A thin levelling rod in a robot arm swings on two pivots, and another arm plate sweeps close past them. Each pivot needs a post like this.

Lengths are from the fixed face that the post is drawn against.

- The rod is 2 mm thick with a 5.2 mm eye, and needs 0.25 mm of end play on each side.
- An M3 screw comes through the fixed face, on the post's axis, and pulls the post tight. Its tip reaches 3.5 mm past that face.
- The sweeping plate passes 6.0 mm away. Play in the elbow can bring it 1.7 mm nearer.
- The post must keep the rod on, and must be held from turning with a spanner while the screw is driven.
- The rod pulls with up to 20 N and swings slowly.
- Dry indoor use without oil. Two a year.

The sweeping plate leaves 6.0 - 1.7 = 4.3 mm for the whole post. The rod and its end play take 2.5 mm, which leaves 1.8 mm for the head and a gap. I make the head 1.2 mm high. The total is 3.7 mm, with 0.6 mm to spare; tolerances may use most of that, so it must be tried on the arm.

I turn the post from 7 mm brass hexagon bar. The bar's own flats make the head: they retain the rod and take a spanner, so no separate washer or nut adds height. Brass turns and taps cleanly, and nickel plating protects it without oil.

The journal is 4.95 mm across, which gives the eye 0.25 mm of play. At 20 N it presses with 20 / (4.95 × 2) = 2 MPa. The M3 thread goes right through, to use all of the short length, and a small chamfer at the end helps the rod on. The screw's tip stops 3.7 - 3.5 = 0.2 mm inside the head; a longer screw would stick out toward the sweeping plate.

The part in CadQuery (millimetres):

```python
"""Short barrel."""

import math

import cadquery as cq

PIN_D = 4.95
BARREL_FLANGE = (7, 2)
FLOAT = 0.25  # end play on each side of a link: cast sheet may be 8% over its thickness
LOWER_SHEET, SHORT_FLANGE = 2, 1.2  # the lower rod and its barrels' hexagons are thin, to pass the upper arm with all play taken up
SHORT_BARREL = LOWER_SHEET + 2 * FLOAT

journal = SHORT_BARREL
flange = SHORT_FLANGE

pin = PIN_D / 2
hexagon = (
    cq.Workplane("XY", origin=(0, 0, journal))
    .polygon(6, BARREL_FLANGE[0] / math.cos(math.pi / 6))
    .extrude(flange)
)
barrel = (
    cq.Workplane("XY")
    .circle(pin)
    .extrude(journal)
    .faces("<Z")
    .chamfer(0.3)
    .union(hexagon)
    .faces(">Z")
    .workplane()
    .hole(2 * 1.5)
)

result = barrel
```
